Design the bottom half of a toy's body, 100,000 a year, for indoor floors and occasional spills. The datum is midway between the hip axes, y aft and z up; the floor can be at z = −28.5. The top half meets it at z = 0, with 5.3 mm bosses for 2.6 mm screws from below ending at (±21, −87.5, 7.2), (±36.6, −20, 11.2) and (±27.5, 88, 11.2). It carries a drive unit, 7 N with the toy, by 22.5 mm spigots at y = ±65 that end at x = ±46; 18 mm pivots continue to arms at x = ±49. Between the unit's walls, 25.2 mm apart, go a 14.6 × 52 mm cell and a 5.2 × 10.2 mm plug pair. Their 1.2 mm door is 23.9 mm wide, from y = −40 to 34.5, with a rear tongue 10 mm wide and a captive M2 screw at (7, −36.2). A slide switch sits at (−8, −44.8), ears 15 mm apart, knob tip at z = −21.3. The supply lead runs from the bay up to the main board on top of the unit; it and its plug pass through an 11 × 6 mm hole in the unit's lid, centred at (−4.8, 1.5).

The joint lies in the plane of the hip axes, so each collar can be half a bore and the drive unit drops straight in. I mould the shell in ABS with 1.2 mm walls. The collars are 22.8 mm inside for the 22.5 mm spigots. Beyond x = 46.3 they step in to 19.2 mm round the pivots, which leaves only a narrow way in for hair, and they stop at x = 48, 1 mm short of the arms.

The battery bay is 21.8 mm wide inside and 24.2 mm outside, so it fits between the unit's walls. Six screw wells rise past the joint to meet the bosses. The door's screw runs in a brass insert set from inside against a ledge, so tightening draws it home.

The belly lies at z = −20.5. Two skids reach z = −21.8, 0.5 mm beyond the switch knob, and keep a door sill from moving it; a flat floor stays at least 6.7 mm below them. A 2.5 mm drain at the tail lets spilt water out.

CAD program (FreeCAD, mm):

```python
"""Lower shell."""

import math

import FreeCAD as App
import Part
from FreeCAD import Vector

HIP_Y = 65
WALL = 1.2
DRAFT = 1.0
BOSS_DRAFT = 0.6
PRESS = 0.08  # interference on the diameter or across flats
SMALL_CLEAR = 2.3
LARGE_CLEAR = 3.0
LARGE_WELL = 5.6
BARREL = [(-55, 43.4, 38), (-42, 44, 39.3), (-3, 44, 39.5), (17, 43.6, 34.8), (55, 42.3, 34.5), (86, 41, 34.5), (99, 38.8, 33.2)]
SHOULDER_Y, RUMP_Y, BELLY = -52.5, 97, -20.5
BILGE_Z, BILGE_IN = -7.5, 10
CHEST_HALF, CHEST_Y, CHEST_CORNER, CHEEK_Y = 33.5, -96.5, (27.8, -94.6), -83
BUSTLE_HALF, BUSTLE_Y = 20, 104.5
COLLAR = [(14.2, 28), (14, 40.5), (13.2, 40.9), (13, 47), (12, 48)]  # radius, x
COLLAR_BORE, COLLAR_RELIEF, COLLAR_STOP, COLLAR_MOUTH = 11.4, (12.7, 39.2), 46.3, 9.6
COLLAR_FLARE = [(13, 40.6), (15, 40.9), (14.7, 42.2), (13, 43.6)]  # the rear collars' blend into the flanks: radius, x
PAD_PROUD = 0.6
KICK_PAD = (24, 36, -7)  # y from, y to, z down to
BODY_SCREWS = [(s * x, y, z) for x, y, z in ((21, -87.5, 8), (36.6, -20, 12), (27.5, 88, 12)) for s in (1, -1)]
LIP_HIGH, LIP_THICK, LIP_Y = 1.5, 1.0, (-40, -5)
BELLY_GATE = (20, 0)
DRAIN_D = 2.5
DRAIN_Y = 100.5
BAY_HALF, BAY_Y, BAY_TOP = 10.9, 32, -3.4
DOOR_HALF, DOOR_Y, DOOR_THICK, DOOR_SCREW = 12.2, (-40.3, 35), WALL, (7, -36.2)
DOOR_TONGUE, DOOR_RIBS, DOOR_RIB_HIGH = 5, [(-3.6, -19), (9.8, 1.2 - BAY_Y)], 4  # ribs: x, y from
DOOR_BOSS = 6.8
DOOR_SEAT = BELLY + 1.7
DOOR_BOSS_TOP = BELLY + 2.9
CAPTIVE_WAIST = (1.45, 4.8)
INSERT, INSERT_Z = (3, 4), DOOR_SEAT + CAPTIVE_WAIST[1] - 0.3  # M2 brass insert, heat-set from inside on to a ledge, against which the screw draws it
CELL_D, CELL_LONG, CELL_AT = 14.6, 52, (3.2, 5.5)
CELL_Z = BAY_TOP - CELL_D / 2
XT30 = (5.2, 10.2)
XT30_AT = (-7.6, -9, CELL_Z - CELL_D / 2 + XT30[1] / 2)  # the mated pair lies on edge beside the cell, and lifts out on its leads
LEAD_HOLE, LEAD_AT = (11, 6), (-4.8, 1.5)  # the supply lead's way through lid and bay roof; its plug passes
SWITCH_AT, SWITCH_Z, SWITCH_SIZE, SWITCH_TRAVEL = (-8, -44.8), BELLY + DOOR_THICK + WALL, (5.6, 10.6, 5), 3
SWITCH_PLATE = (19.5, 0.4)
SWITCH_PITCH = 15
SWITCH_HOLE = 2.2
KNOB = 3
GUARD_HALF, GUARD_HIGH = 3.1, 1.3  # two skids stand prouder than the knob
ARM_IN = 49


def tan(degrees):
    return math.tan(math.radians(degrees))


def post(d, z0, z1, at=(0, 0), draft=BOSS_DRAFT):
    """A round boss or hole, d across at z0, narrowing toward z1."""
    base, way, high = Vector(*at, z0), Vector(0, 0, 1 if z1 > z0 else -1), abs(z1 - z0)
    if draft:
        return Part.makeCone(d / 2, d / 2 - high * tan(draft), high, base, way)
    return Part.makeCylinder(d / 2, high, base, way)


def hole(d, z0, z1, at=(0, 0)):
    return post(d, z0, z1, at, 0)


def line(a, b):
    return Part.LineSegment(a, b).toShape()


def arc(a, b, c):
    return Part.Arc(a, b, c).toShape()


def oblong(x0, x1, y0, y1, z, r=0.0):
    """A rectangular outline at z, its corners rounded by r."""
    if not r:
        return Part.makePolygon([Vector(x, y, z) for x, y in ((x0, y0), (x1, y0), (x1, y1), (x0, y1), (x0, y0))])
    corners = []
    for x, y, start in ((x0 + r, y0 + r, 180), (x1 - r, y0 + r, 270), (x1 - r, y1 - r, 0), (x0 + r, y1 - r, 90)):
        angles = [math.radians(start + turn) for turn in (0, 45, 90)]
        corners.append([Vector(x + r * math.cos(a), y + r * math.sin(a), z) for a in angles])
    edges = []
    for corner, after in zip(corners, corners[1:] + corners[:1]):
        edges += [arc(*corner), line(corner[2], after[0])]
    return Part.Wire(edges)


def rib(x0, x1, y0, y1, z0, z1, draft=BOSS_DRAFT, r=0.0):
    """A block with its outline at z0, drawn to z1 and narrowing by the draft."""
    x0, x1 = sorted((x0, x1))
    outline = oblong(x0, x1, y0, y1, z0, r)
    if not draft:
        return Part.Face(outline).extrude(Vector(0, 0, z1 - z0))
    d = abs(z1 - z0) * tan(draft)
    return Part.makeLoft([outline, oblong(x0 + d, x1 - d, y0 + d, y1 - d, z1, r - d if r else 0)], True, True)


def figure(points):
    return Part.Face(Part.makePolygon([Vector(*p) for p in points + points[:1]]))


def across(profile, half=60.0):
    """A side profile of (y, z) points, drawn right across the dog."""
    return figure([(-half, y, z) for y, z in profile]).extrude(Vector(2 * half, 0, 0))


def turned(profile):
    """A profile of (radius, z) points, turned about z."""
    return figure([(r, 0, z) for r, z in profile]).revolve(Vector(0, 0, 0), Vector(0, 0, 1), 360)


def mouth(d, z, way, at=(0, 0), size=0.35):
    """The lead-in of a hole that opens at z and runs along way."""
    return post(d + 2 * size, z, z + way * size * 1.5, at, 45)


def arch(half, rounds, inset, y):
    """A symmetric section at y from its right half, listed from the open side round to the middle; rounds says how far each corner is rounded."""
    points = [Vector(x, y, z) for x, z in half + [(-x, z) for x, z in half[::-1]]]
    rounds = [*rounds, *rounds[::-1]]
    sides = [(b - a).normalize() for a, b in zip(points, points[1:])]
    inward = [Vector(s.z, 0, -s.x) for s in [sides[0], *sides, sides[-1]]]
    points = [p + (a + b) * (inset / (1 + a.dot(b))) for p, a, b in zip(points, inward, inward[1:])]
    points[0] = points[0] - sides[0] * (1 + inset)
    points[-1] = points[-1] + sides[-1] * (1 + inset)
    edges, start = [], points[0]
    for before, corner, after, share in zip(points, points[1:], points[2:], rounds):
        leg = share * min((before - corner).Length, (after - corner).Length)
        enter, leave = [corner + (p - corner).normalize() * leg for p in (before, after)]
        curve = Part.BezierCurve()
        curve.setPoles([enter, corner, leave])
        edges += [line(start, enter), curve.toShape()]
        start = leave
    return Part.Wire([*edges, line(start, points[-1]), line(points[-1], points[0])])


def even(rows, count):
    """Rows at even steps, on curves through the given ones that never overshoot them."""
    rates = [[(v - u) / (b[0] - a[0]) for u, v in zip(a, b)] for a, b in zip(rows, rows[1:])]
    slopes = [rates[0], *([2 * p * q / (p + q) if p * q > 0 else 0 for p, q in zip(a, b)] for a, b in zip(rates, rates[1:])), rates[-1]]
    out = []
    for i in range(count):
        y = rows[0][0] + (rows[-1][0] - rows[0][0]) * i / (count - 1)
        k = sum(y > row[0] for row in rows[1:-1])
        h = rows[k + 1][0] - rows[k][0]
        t = (y - rows[k][0]) / h
        out.append([(1 + 2 * t) * (1 - t) ** 2 * a + t * (1 - t) ** 2 * h * p + t * t * (3 - 2 * t) * b + t * t * (t - 1) * h * q
                    for a, b, p, q in zip(rows[k], rows[k + 1], slopes[k], slopes[k + 1])])
    return out


def barrel(inset):
    """The trunk below the seam, less inset all round."""
    sections = [arch([(half, 0), (half - 0.3, BILGE_Z), (half - BILGE_IN * 1.3, BELLY - 4)], [0.3, 0.05], inset, y)
                for y, half, _ in even(BARREL, 17)]
    end = BELLY + inset
    lean = abs(end) * tan(2)
    trunk = Part.makeLoft(sections, True, False, False, 8)
    return trunk.common(across([(SHOULDER_Y + inset, 0), (RUMP_Y - inset, 0), (RUMP_Y - inset - lean, end), (SHOULDER_Y + inset + 7 * lean, end)]))


def chest_plan(inset, z, taper=0.0):
    """The outline of the chest at z, drawn in by the taper."""
    half, r = CHEST_HALF - inset, 4 - inset
    corner = Vector(CHEST_CORNER[0] - 0.6 * inset, CHEST_CORNER[1] + inset, 0)
    cheek = Vector(half, CHEEK_Y + 0.2 * inset, 0)
    front, back = CHEST_Y + inset, SHOULDER_Y + 8
    # the front is an arc through both corners
    rise = corner.y - front
    bow = (corner.x ** 2 + rise ** 2) / (2 * rise)
    middle = Vector(0, front + bow, 0)
    # centres of the roundings at corner and cheek
    along = (cheek - corner).normalize()
    slant, side = Vector(along.y, -along.x, 0), Vector(1, 0, 0)
    q = corner - slant * r - middle
    run = q.dot(along)
    a = middle + q + along * (-run - math.sqrt(run ** 2 - q.dot(q) + (bow - r) ** 2))
    b = cheek - (slant + side) * (r / (1 + slant.dot(side)))
    ahead = (a - middle).normalize()
    r -= taper
    right = [a + ahead * r, a + (ahead + slant).normalize() * r, a + slant * r,
             b + slant * r, b + (slant + side).normalize() * r, b + side * r,
             Vector(half - taper, back - taper, 0)]
    right = [Vector(p.x, p.y, z) for p in right]
    left = [Vector(-p.x, p.y, z) for p in right]
    return Part.Wire([
        arc(right[0], right[1], right[2]), line(right[2], right[3]),
        arc(right[3], right[4], right[5]), line(right[5], right[6]),
        line(right[6], left[6]),
        line(left[6], left[5]), arc(left[5], left[4], left[3]),
        line(left[3], left[2]), arc(left[2], left[1], left[0]),
        arc(left[0], Vector(0, front + taper, z), right[0]),
    ])


def collars(inset):
    """The four half collars that hold the gearbox by its spigots."""
    if inset < WALL:
        profile = [(r - inset, x - (inset if x > COLLAR_STOP else 0)) for r, x in COLLAR]
        profile += [(0, profile[-1][1] + 0.3), (0, COLLAR[0][1])]
    else:
        r, x = COLLAR_RELIEF
        profile = [(r, COLLAR[0][1] - 2), (r, x), (COLLAR_BORE, x + 0.6), (COLLAR_BORE, COLLAR_STOP), (0, COLLAR_STOP + 0.3), (0, COLLAR[0][1] - 2)]
    halves = [(s, u, profile) for s in (1, -1) for u in (HIP_Y, -HIP_Y)]
    if not inset:
        halves += [(s, HIP_Y, COLLAR_FLARE) for s in (1, -1)]
    return [figure([(s * x, u - r, 0) for r, x in points]).revolve(Vector(0, u, 0), Vector(1, 0, 0), 180) for s, u, points in halves]


def sleeve_mouths():
    return [Part.makeCylinder(COLLAR_MOUTH, ARM_IN + 1 - (COLLAR_STOP - 2), Vector(s * (COLLAR_STOP - 2), u, 0), Vector(s, 0, 0))
            for s in (1, -1) for u in (HIP_Y, -HIP_Y)]


def bay(inset):
    """The battery bay and the rebate of its door, grown by inset."""
    return [rib(-BAY_HALF - inset, BAY_HALF + inset, -BAY_Y - inset, BAY_Y + inset, BELLY - 1, BAY_TOP + inset, DRAFT, 2 + inset),
            rib(-DOOR_HALF - inset, DOOR_HALF + inset, DOOR_Y[0] - inset, DOOR_Y[1] + inset, BELLY - 1, BELLY + DOOR_THICK + inset, DRAFT, 2 + inset),
            post(DOOR_BOSS + 0.5 + 2 * inset, BELLY, DOOR_BOSS_TOP + inset, DOOR_SCREW)]


def wells(inset):
    return [post(LARGE_WELL + 0.6 + 1.5 * inset, BELLY - 1, z - 2.4 + 1.5 * inset, (x, y), 0.55) for x, y, z in BODY_SCREWS]


def lower_skin(inset):
    """The lower body as one solid, less inset all round."""
    low = BELLY + inset
    chest = Part.makeLoft([chest_plan(inset, 0), chest_plan(inset, low, abs(low) * tan(DRAFT))], True, True)
    rim = [e for e in chest.Edges if e.CenterOfMass.z < low + 0.1 and e.CenterOfMass.y < SHOULDER_Y]
    chest = chest.makeFillet(2.8 - inset, rim)
    bustle = rib(inset - BUSTLE_HALF, BUSTLE_HALF - inset, RUMP_Y - 12, BUSTLE_Y - inset, 0, low, DRAFT, 5 - inset)
    skin = barrel(inset).fuse(chest).fuse(bustle).fuse(collars(inset)).removeSplitter()
    return skin.cut(bay(inset))


def tongue_window():
    """The opening at the foot of the bay's rear wall that takes the door's tongue."""
    low = BELLY + WALL
    return across([(BAY_Y - 2, BELLY - 1), (DOOR_Y[1], BELLY - 1), (DOOR_Y[1], low), (DOOR_Y[1] + 4, low), (DOOR_Y[1] + 4, low + 2.4), (BAY_Y - 2, low + 2.4)], DOOR_TONGUE + 0.4)


def lead_hole(z0, z1):
    (x, y), (long, wide) = LEAD_AT, LEAD_HOLE
    return rib(x - long / 2, x + long / 2, y - wide / 2, y + wide / 2, z0, z1, 0, 1)


(sx, sy), (wide, long, _) = SWITCH_AT, SWITCH_SIZE
floor, flank = BELLY + WALL, BARREL[1][1] - WALL - 0.15

towers = Part.makeCompound(wells(WALL))
towers = towers.common(lower_skin(WALL / 2).fuse(Part.makeBox(100, 200, 21, Vector(-50, -100, -1)))).removeSplitter()

kicks = Part.makeCompound([rib(s * (flank - 1), s * (flank + 6), *KICK_PAD[:2], 0, KICK_PAD[2], 2) for s in (1, -1)])
kicks = kicks.common(barrel(-PAD_PROUD)).cut(barrel(WALL / 2))

lips = Part.makeCompound([rib(s * (flank - LIP_THICK - 0.2), s * (flank + 1.2), LIP_Y[0] - 0.2, LIP_Y[1] + 0.2, -14, 0) for s in (1, -1)])
lips = lips.common(barrel(WALL / 2))
lips = lips.fuse([rib(s * (flank - LIP_THICK), s * flank, *LIP_Y, 0, LIP_HIGH, 4) for s in (1, -1)])

shell = lower_skin(0).cut(lower_skin(WALL))
shell = shell.fuse([towers, kicks, lips]).removeSplitter()
(x, y), r, ends = DOOR_SCREW, INSERT[0] / 2 + 1.6, (DOOR_BOSS_TOP + 0.5, INSERT_Z + INSERT[1])
shell = shell.fuse([
    post(2 * r, *ends, DOOR_SCREW),
    rib(x - r + 0.1, x + r - 0.1, y, -BAY_Y - WALL / 2, *ends),
    post(5.4, BELLY + 0.2, BELLY - GUARD_HIGH, BELLY_GATE, 20),
])

# ribs in the bay: the cell's front stop and its side saddle, and two that back the battery's plug
stop, (x, y, z) = CELL_AT[1] - CELL_LONG / 2 - 0.4, XT30_AT
shell = shell.fuse([
    rib(CELL_AT[0] + 3, BAY_HALF + 0.6, stop - 1.3, stop, BAY_TOP + 0.2, BELLY + DOOR_THICK + DOOR_RIB_HIGH + 0.5),
    rib(DOOR_RIBS[0][0] - 0.9, DOOR_RIBS[0][0] + 0.3, LEAD_AT[1] + LEAD_HOLE[1], BAY_Y - 3, BAY_TOP + 0.2, CELL_Z + 3.7),
    *[rib(-BAY_HALF - 0.6, x + XT30[0] / 2, y + s * 4 - 0.6, y + s * 4 + 0.6, BAY_TOP + 0.2, z + XT30[1] / 2) for s in (1, -1)],
])

# the switch lies on a plinth and on the door's rebate, with its ears on two pegs; its slot outruns the knob by 0.5 each way
shell = shell.fuse(rib(sx - wide / 2, sx + wide / 2, sy - SWITCH_PLATE[0] / 2, sy - long / 2 + 1, floor - 0.2, SWITCH_Z)).removeSplitter()
peg = (SWITCH_HOLE + PRESS) / 2
pin = turned([(0, -0.2), (peg, -0.2), (peg, 0.9), (peg - 0.35, 1.3), (0, 1.3)])
shell = shell.fuse([pin.translated(Vector(sx, sy + s * SWITCH_PITCH / 2, SWITCH_Z)) for s in (1, -1)])
half, run = KNOB / 2 + 0.4, (KNOB + SWITCH_TRAVEL) / 2 + 0.5
shell = shell.cut(rib(sx - half, sx + half, sy - run, sy + run, BELLY - 1, floor + 1, 0))
skid = across([(sy - run - 5, BELLY + 0.2), (sy - run - 0.5, BELLY - GUARD_HIGH), (sy + run - 0.8, BELLY - GUARD_HIGH), (sy + run + 0.7, BELLY + 0.2)], 0.7)
shell = shell.fuse([skid.translated(Vector(sx + s * (GUARD_HALF + 0.7), 0, 0)) for s in (1, -1)]).removeSplitter()

shell = shell.cut(hole(DRAIN_D, BELLY - 1, floor + 1, (0, DRAIN_Y)))
shell = shell.cut(wells(0))
for x, y, z in BODY_SCREWS:
    shell = shell.cut([hole(LARGE_CLEAR, z - 4, z + 1, (x, y)), hole(5.6, z - 0.8, z + 1, (x, y))])
shell = shell.cut([
    hole(SMALL_CLEAR, BELLY, INSERT_Z, DOOR_SCREW),
    mouth(SMALL_CLEAR, DOOR_BOSS_TOP, 1, DOOR_SCREW),
    hole(INSERT[0] - PRESS, INSERT_Z, ends[1], DOOR_SCREW),
    mouth(INSERT[0] - PRESS, ends[1], -1, DOOR_SCREW, 0.3),
])
shell = shell.cut(lead_hole(BAY_TOP - 0.5, BAY_TOP + 2))
shell = shell.cut([*sleeve_mouths(), tongue_window()])

result = shell.removeSplitter()
Part.show(result)
```
